This part closes the shaft end of a servo motor, carries its front bearing and bolts it to the machine. Stations run rearward from the mounting face. The machine takes a 110 j6 pilot 3.5 mm high and four M8 bolts on a 130 mm circle, in a space 130 mm square. The motor housing begins at station 12 with a bore of 105 mm, 8 deep, sealed by a 102 × 2 O-ring, and has M5 threads 34 and 50 mm off the axes, repeated at quarter turns. A 6205 bearing (52 mm outside) lies at stations 14 to 29. A steel ring behind it has four M3 threads on a 69 mm circle and clamps it. A 25 × 35 × 7 lip seal starts at 2.5. The bearing brings 830 N sideways, the housing 35 N m. The motor is IP65; 3,000 are needed a year.

Every load passes through this piece, and its flange is thick. I choose A356, gravity die-cast, because it traps less gas in thick sections than pressure die casting. Draft is 2°, with 1 mm of stock on the turned faces.

The flange is 116 mm square and 12 thick. The M5 heads sink 7 mm and leave 5 mm under them. A 6 mm web joins the flange to a 62 mm hub, which leaves 5 mm of wall round the bearing. Four ribs, 4 mm thick, run from the clamp screws' bosses to the spigot.

The hub ends at station 28.7, so the clamping ring meets the bearing and not the hub. A 45 mm relief keeps the shoulder on the bearing's outer ring. The spigot is 104.92 mm across and carries the O-ring groove. The M3 holes are counterbored to station 5, with room for a sealing ring under each head, because they pass right through the web.

CAD program (FreeCAD, mm):

```python
"""Front shield."""

import FreeCAD as App
import Part
from FreeCAD import Vector
import math

FRAME = 116  # over the flats of flange and rear end
FLANGE_T = 12
FLANGE_CORNER = 10
PILOT_D, PILOT_H = 110, 3.5  # IEC 60072 flange FF130, pilot j6
BOLT_CIRCLE, BOLT_HOLE = 130, 9  # circle of IEC 60072 flange FF130; the hole is the usual clearance for M8
RECESS_D, RECESS_FLOOR = 97, 0.5
TIE_X, TIE_Y = 34, 50  # one tie screw; the others follow at quarter turns
TIE_SINK_D, TIE_SINK = 10, 7
REGISTER_D, SPIGOT_L, SPIGOT_PLAY = 105, 7, 0.08  # every body joint has this register
SPIGOT_BORE = 98
RING_GROOVE_D = 102
RING_GROOVE_W = 2.65
RING_AT = 3.2  # from the joint face to the middle of the groove
LEAD_IN = 0.5
CLEAR = {3: 3.4, 4: 4.5, 5: 5.5}
SHIELD_DRAFT, SHIELD_STOCK = 2, 1
SHIELD_WEB = 6.5  # station of the web's rear face
SHIELD_HUB_D, SHIELD_RIB = 62, 4
SEAL_OD = 35
SEAL_W = 7
SEAL_Z = 2.5
SEAL_LAND_D, SEAL_LAND_W = 30, 2
FRONT_BEARING = (25, 52, 15)  # 6205
FRONT_BEARING_Z = 14
FRONT_RELIEF_D = 45  # the shoulder bears on the outer ring only
RETAINER_CIRCLE, RETAINER_SINK_D, RETAINER_SEAT = 69, 6.4, 5
RETAINER_OD = 80
RETAINER_Z = FRONT_BEARING_Z + FRONT_BEARING[2]
SHIELD_HUB_END = RETAINER_Z - 0.3  # the retainer bears on the narrowest bearing too
THROUGH = 40


def slope(angle):
    return math.tan(math.radians(angle))


def polar(r, angle):
    return r * math.cos(math.radians(angle)), r * math.sin(math.radians(angle))


def ring_of(circle, count, start=0):
    return [polar(circle / 2, start + k * 360 / count) for k in range(count)]


TIES = [(TIE_X, TIE_Y), (-TIE_Y, TIE_X), (-TIE_X, -TIE_Y), (TIE_Y, -TIE_X)]


def outline(points):
    """A closed wire through points (u, v); a third number rounds that corner."""
    corners = [Vector(p[0], p[1], 0) for p in points]
    turns = []
    for k, p in enumerate(points):
        corner = corners[k]
        if len(p) > 2:
            before = (corners[k - 1] - corner).normalize()
            after = (corners[(k + 1) % len(corners)] - corner).normalize()
            half = before.getAngle(after) / 2
            reach = p[2] / math.tan(half)
            middle = corner + (before + after).normalize() * (p[2] / math.sin(half) - p[2])
            turns.append((corner + before * reach, middle, corner + after * reach))
        else:
            turns.append((corner,))
    edges = []
    for k, turn in enumerate(turns):
        edges.append(Part.LineSegment(turns[k - 1][-1], turn[0]).toShape())
        if len(turn) == 3:
            edges.append(Part.Arc(*turn).toShape())
    return Part.Wire(edges)


def section(points):
    """The half section of a round piece, through points (r, z)."""
    return Part.Face(outline(points).rotated(Vector(0, 0, 0), Vector(1, 0, 0), 90))


def revolved(face):
    return face.revolve(Vector(0, 0, 0), Vector(0, 0, 1), 360)


def rectangle(x1, x2, half, z, *corner):
    """A rectangle at height z, from x1 to x2; a last number rounds its corners."""
    points = [(x1, -half), (x2, -half), (x2, half), (x1, half)]
    return outline([(*p, *corner) for p in points]).translated(Vector(0, 0, z))


def slot(x1, x2, r, z):
    """A slot at height z, with the centres of its ends at x1 and x2."""
    return Part.Wire([
        Part.LineSegment(Vector(x1, -r, z), Vector(x2, -r, z)).toShape(),
        Part.Arc(Vector(x2, -r, z), Vector(x2 + r, 0, z), Vector(x2, r, z)).toShape(),
        Part.LineSegment(Vector(x2, r, z), Vector(x1, r, z)).toShape(),
        Part.Arc(Vector(x1, r, z), Vector(x1 - r, 0, z), Vector(x1, -r, z)).toShape()])


def quarter_turns(shape):
    return [shape.rotated(Vector(0, 0, 0), Vector(0, 0, 1), 90 * k) for k in range(4)]


def inner_edges(part, z):
    """The edges at height z where a wall meets the floor that it stands on."""
    edges = []
    for e in part.Edges:
        ends = [v.Point for v in e.Vertexes]
        if ends and all(abs(p.z - z) < 1e-4 for p in ends):
            # edges that run round the axis only bound the floor's own roundings
            if abs(math.hypot(ends[0].x, ends[0].y) - math.hypot(ends[-1].x, ends[-1].y)) > 1e-3:
                edges.append(e)
    return edges


def spigot_contour(face, way):
    """A spigot that stands on the joint face at z = face, from its tip to its root."""
    r, tip = (REGISTER_D - SPIGOT_PLAY) / 2, face + way * SPIGOT_L
    return [(r - LEAD_IN, tip), (r, tip - way * LEAD_IN), (r, face)]


def ring_groove(face, way):
    middle, r = face + way * RING_AT, RING_GROOVE_D / 2
    return section([(r, middle - RING_GROOVE_W / 2), (r + 3, middle - RING_GROOVE_W / 2), (r + 3, middle + RING_GROOVE_W / 2), (r, middle + RING_GROOVE_W / 2)])


SHIELD_FACE = [(PILOT_D / 2, 0), (PILOT_D / 2, LEAD_IN - PILOT_H), (PILOT_D / 2 - LEAD_IN, -PILOT_H)]
SHIELD_RECESS = [(RECESS_D / 2 + LEAD_IN, -PILOT_H), (RECESS_D / 2, LEAD_IN - PILOT_H), (RECESS_D / 2, RECESS_FLOOR, 1.5)]
SHIELD_SEAL_BORE = [(SEAL_OD / 2 + LEAD_IN, RECESS_FLOOR), (SEAL_OD / 2, RECESS_FLOOR + 1.2), (SEAL_OD / 2, SEAL_Z + SEAL_W), (SEAL_LAND_D / 2, SEAL_Z + SEAL_W)]
SHIELD_BEARING_BORE = [
    (FRONT_BEARING[1] / 2 + LEAD_IN, SHIELD_HUB_END), (FRONT_BEARING[1] / 2, SHIELD_HUB_END - LEAD_IN), (FRONT_BEARING[1] / 2, FRONT_BEARING_Z),
    (FRONT_RELIEF_D / 2, FRONT_BEARING_Z), (FRONT_RELIEF_D / 2, SEAL_Z + SEAL_W + SEAL_LAND_W), (SEAL_LAND_D / 2, SEAL_Z + SEAL_W + SEAL_LAND_W)]


def front_shield_casting():
    s, lean = SHIELD_STOCK, slope(SHIELD_DRAFT)
    tip, hub_end, land = FLANGE_T + SPIGOT_L, SHIELD_HUB_END + s, SEAL_Z + SEAL_W + SEAL_LAND_W + s
    pilot, recess, spigot, hub = PILOT_D / 2 + s, RECESS_D / 2 - s, REGISTER_D / 2 + s, SHIELD_HUB_D / 2
    seat, seal, hollow = FRONT_BEARING[1] / 2 - s, SEAL_LAND_D / 2 - s - 0.6, SPIGOT_BORE / 2 - 1

    low, high = FRAME / 2 + s * lean, FRAME / 2 - (FLANGE_T + s) * lean
    flange = Part.makeLoft([
        rectangle(-low, low, low, -s, FLANGE_CORNER),
        rectangle(-high, high, high, FLANGE_T + s, FLANGE_CORNER - (low - high))], True, True)
    flange = flange.cut(Part.makeCylinder(spigot - 2, 4 * FLANGE_T, Vector(0, 0, -2 * FLANGE_T)))

    body = revolved(section([  # pilot ring, spigot, web and hub
        (seal, SEAL_Z + SEAL_W - s), (SEAL_OD / 2 - s - 0.5, SEAL_Z + SEAL_W - s, 1.5), (SEAL_OD / 2 - s, -s), (recess - 1, -s, 2), (recess, -PILOT_H - s), (pilot, -PILOT_H - s), (pilot + 0.3, -s),
        (spigot + 0.4, FLANGE_T + s), (spigot, tip + s), (hollow, tip + s), (hollow - 0.7, SHIELD_WEB, 3),
        (hub + 0.9, SHIELD_WEB, 3), (hub, hub_end), (seat, hub_end), (seat - 0.8, FRONT_BEARING_Z + s, 1.5), (FRONT_RELIEF_D / 2 - s, FRONT_BEARING_Z + s),
        (FRONT_RELIEF_D / 2 - s - 0.3, land, 1.5), (seal + 0.3, land)]))

    # bosses of the retainer's screws
    root = SHIELD_WEB - 1
    x1, x2 = RETAINER_CIRCLE / 2 - 3, RETAINER_CIRCLE / 2
    boss = Part.makeLoft([slot(x1, x2, 4, hub_end), slot(x1, x2, 4 + (hub_end - root) * lean, root)], True, True)

    # ribs from the bosses to the spigot
    x1, x2, grow = RETAINER_CIRCLE / 2, hollow + 1, (tip - 2 - root) * lean
    rib = Part.makeLoft([
        rectangle(x1, x2, SHIELD_RIB / 2, tip - 2),
        rectangle(x1 - grow, x2 + grow, SHIELD_RIB / 2 + grow, root)], True, True)

    casting = flange.fuse(body).removeSplitter()
    casting = casting.fuse(quarter_turns(boss)).removeSplitter()
    casting = casting.fuse(quarter_turns(rib)).removeSplitter()
    return casting.makeFillet(1.5, inner_edges(casting, SHIELD_WEB))


far, tip, bosses = FRAME, FLANGE_T + SPIGOT_L, RETAINER_OD / 2 + 2
shield = front_shield_casting()
shield = shield.cut(revolved(section([
    (far, 0), *SHIELD_FACE, *SHIELD_RECESS, *SHIELD_SEAL_BORE, *reversed(SHIELD_BEARING_BORE), (bosses, SHIELD_HUB_END),
    (bosses, tip), *spigot_contour(FLANGE_T, 1), (far, FLANGE_T), (far, 40), (0, 40), (0, -10), (far, -10)])))
shield = shield.cut(revolved(ring_groove(FLANGE_T, 1)))

holes = []
for x, y in ring_of(BOLT_CIRCLE, 4, 45):
    holes.append(Part.makeCylinder(BOLT_HOLE / 2, THROUGH, Vector(x, y, 0)))
    holes.append(Part.makeCone(BOLT_HOLE / 2 + LEAD_IN, BOLT_HOLE / 2, LEAD_IN, Vector(x, y, 0)))
for x, y in TIES:
    holes.append(Part.makeCylinder(CLEAR[5] / 2, THROUGH, Vector(x, y, 0)))
    holes.append(Part.makeCylinder(TIE_SINK_D / 2, TIE_SINK, Vector(x, y, 0)))
for x, y in ring_of(RETAINER_CIRCLE, 4):
    holes.append(Part.makeCylinder(CLEAR[3] / 2, THROUGH, Vector(x, y, RECESS_FLOOR)))
    holes.append(Part.makeCylinder(RETAINER_SINK_D / 2, RETAINER_SEAT - RECESS_FLOOR, Vector(x, y, RECESS_FLOOR)))
shield = shield.cut(holes)

result = shield
Part.show(result)
```
